Close the front, bottom and rear of a tracked robot's sealed body. Heights are from the ground; lengths run rearward from the lid's front edge.

- Two flat side walls, inner faces 470 mm apart, are cut to your profile and welded on.
- The lid is 947 mm long. Its foam gasket, 8 mm wide, needs a flat seat at height 357 at both ends.
- Final drives bolt to the walls at length 876, height 170. Their Ø128 flanges must lie wholly on the walls; inside, Ø120 housings share that axis.
- A 310 × 116 mm control panel seals against the rear, centred 82 mm below the rim. It has six M4 screws, at 0 and ±146 across and ±49 up and down. Its equipment needs a 270 × 76 mm opening.
- Keep 90 mm above ground and behind the tracks' front, at −83.
- Towing pulls up to 1,020 N on two lugs welded to the rear.
- Outdoors, rain and mud; 60 a year.

The body must be tight and light, so every seam saved counts. I fold nose, belly and tail from one 3 mm sheet of 5052, which bends at a 3 mm inner radius and welds well. Laser cutting and six folds need no dedicated tool.

The belly lies at 104 mm. The drive flange reaches down to 106, so it still lands on the wall, and the housing inside clears the 3 mm floor by 3 mm. The tail's lower chamfer passes 72 mm from the drive axis, outside the flange's 64 mm radius.

Each end folds inward into a 20 mm ledge, which gives the 8 mm gasket a flat seat and stiffens the rim. The nose slopes back to the belly below a crease at 246 mm.

The tail has the 270 × 76 mm opening with 8 mm corners, and six 5.4 mm holes for closed M4 clinch nuts, drilled to size. The nose has two 6 mm holes, to be plugged.

The model, in build123d:

```python
"""Hull tub. Nose, belly and tail in one sheet, with a ledge for the lid at each end."""

import math
from build123d import *

def polar(centre, radius, angle):
    """The point at that radius and angle from centre."""
    return centre[0] + radius * math.cos(math.radians(angle)), centre[1] + radius * math.sin(math.radians(angle))


def heading(a, b):
    """The angle of the line from a to b."""
    return math.degrees(math.atan2(b[1] - a[1], b[0] - a[0]))


CLINCH_NUTS = {4: (5.4, 7.9, 2), 5: (6.4, 8.7, 2), 6: (8.75, 11.1, 4.1)}  # hole, body, height
HULL_X, HULL_T, RIM_Z, BELLY_Z, LEDGE_W = 238, 3, 357, 104, 20
INSIDE_X = HULL_X - HULL_T
NOSE = [(3, RIM_Z), (-21, 246), (70, BELLY_Z)]
TAIL = [(925, BELLY_Z), (964, 190), (944, RIM_Z)]
LEDGE_SPAN = (NOSE[0][0] + LEDGE_W, TAIL[2][0] - LEDGE_W)
PLUG_HOLE = 6
NOSE_HOLE_X = 140
NOSE_HOLE_DOWN = 90
PANEL_DOWN = 82
PANEL_OPENING = (270, 76)
PANEL_SCREWS = [(x, y) for x in (-146, 0, 146) for y in (-49, 49)]
TAIL_SLOPE = heading(TAIL[2], TAIL[1])
TAIL_FACE = Plane((0, *polar(TAIL[2], PANEL_DOWN, TAIL_SLOPE)), x_dir=(-1, 0, 0), z_dir=(0, *polar((0, 0), 1, TAIL_SLOPE + 90)))
NOSE_SLOPE = heading(NOSE[1], NOSE[2])
NOSE_FACE = Plane((0, *polar(NOSE[1], NOSE_HOLE_DOWN, NOSE_SLOPE)), x_dir=(1, 0, 0), z_dir=(0, *polar((0, 0), 1, NOSE_SLOPE - 90)))


def strip(path, t):
    """The section of a sheet that lies to the left of path, bent at an inner radius of its thickness t."""
    points = [Vector(p) for p in path]
    ways = [(b - a).normalized() for a, b in zip(points, points[1:])]
    lefts = [Vector(-w.Y, w.X) for w in ways]
    inner = [p + (a + b) * (t / (1 + a.dot(b))) for p, a, b in zip(points, lefts[:1] + lefts, lefts + lefts[-1:])]
    with BuildSketch() as section:
        Polygon(*points, *inner[::-1], align=None)
        for k in range(1, len(points) - 1):
            tight, wide = (inner[k], points[k]) if ways[k - 1].cross(ways[k]).Z > 0 else (points[k], inner[k])
            fillet(section.vertices().sort_by_distance(tight)[0], t)
            fillet(section.vertices().sort_by_distance(wide)[0], 2 * t)
    return section.sketch


with BuildPart() as tub:
    extrude(Plane.YZ * strip([(LEDGE_SPAN[0], RIM_Z), *NOSE, *TAIL, (LEDGE_SPAN[1], RIM_Z)], HULL_T), amount=INSIDE_X, both=True)
    with BuildSketch(NOSE_FACE):
        with GridLocations(2 * NOSE_HOLE_X, 0, 2, 1):
            Circle(PLUG_HOLE / 2)
    extrude(amount=-HULL_T, mode=Mode.SUBTRACT)
    with BuildSketch(TAIL_FACE):
        RectangleRounded(*PANEL_OPENING, 8)
        with Locations(*PANEL_SCREWS):
            Circle(CLINCH_NUTS[4][0] / 2)
    extrude(amount=-HULL_T, mode=Mode.SUBTRACT)

result = tub.part
```
